This basket holds 100 bare silicon cells, each 210 mm square and 0.2 mm thick, 2.1 kg in all. An operator sets it full into a shuttling nest. Cells chip easily. We need 120 a year, and no moulding tools will be paid for.

Heights are from the nest floor, other places from its centre.
- **Nest:** 250.4 mm square, 4 mm deep, corner radius 6 mm, with a 130 mm square floor opening.
- **Lift pad:** 120 mm square. It rises through that opening and keeps the top cell at 45 mm.
- **Gripper:** face at 47.5 mm. It lifts the top cell on an air film and carries it off level.
- **Air knife:** face 122 mm behind centre, 30 to 55 mm high. Jets 8 to 44 mm right and a sensor 30 mm left face the top cells.

A later station corrects up to 5° of cell rotation.

The top cell waits at 45 mm and leaves level under a gripper at 47.5 mm, so the fingers end at 46 mm. They still guide it, and a lifted cell clears them by about 1 mm.

I mill the basket in one piece from 50 mm acetal plate, faced to 46 mm. Acetal is softer than silicon and slides well, and 120 a year does not pay for a mould. 

The base is 250 mm square and 8 mm thick, with 0.2 mm play on each side in the nest.  A 130 mm opening gives the lift pad 5 mm all round.

Eight fingers, two a side, form a 211 mm pocket, which leaves 0.5 mm at each edge. Standing 60 mm either side of the middle, they keep off the cells' corners, limit rotation to about 0.4° and leave 100 mm open for jets and sensor. At 12 mm thick they pass the air knife with 4.5 mm to spare.

The model, in CadQuery:

```python
"""Cell basket."""

import cadquery as cq

CELL = 210
BASKET = (250, 8, 46)
LIFT_PAD = 120

side, floor, high = BASKET

window = (
    cq.Workplane("XY")
    .rect(LIFT_PAD + 10, LIFT_PAD + 10)
    .extrude(floor)
    .edges("|Z")
    .fillet(10)
)
base = (
    cq.Workplane("XY")
    .rect(side, side)
    .extrude(floor)
    .edges("|Z")
    .fillet(8)
    .cut(window)
)

# Eight fingers locate the stack
side_fingers = (
    cq.Workplane("XY", origin=(0, 0, floor))
    .rarray(CELL + 13, 120, 2, 2)
    .rect(12, 20)
    .extrude(high - floor)
    .edges("|Z")
    .fillet(3)
)
end_fingers = (
    cq.Workplane("XY", origin=(0, 0, floor))
    .rarray(120, CELL + 13, 2, 2)
    .rect(20, 12)
    .extrude(high - floor)
    .edges("|Z")
    .fillet(3)
)

result = base.union(side_fingers).union(end_fingers)
```
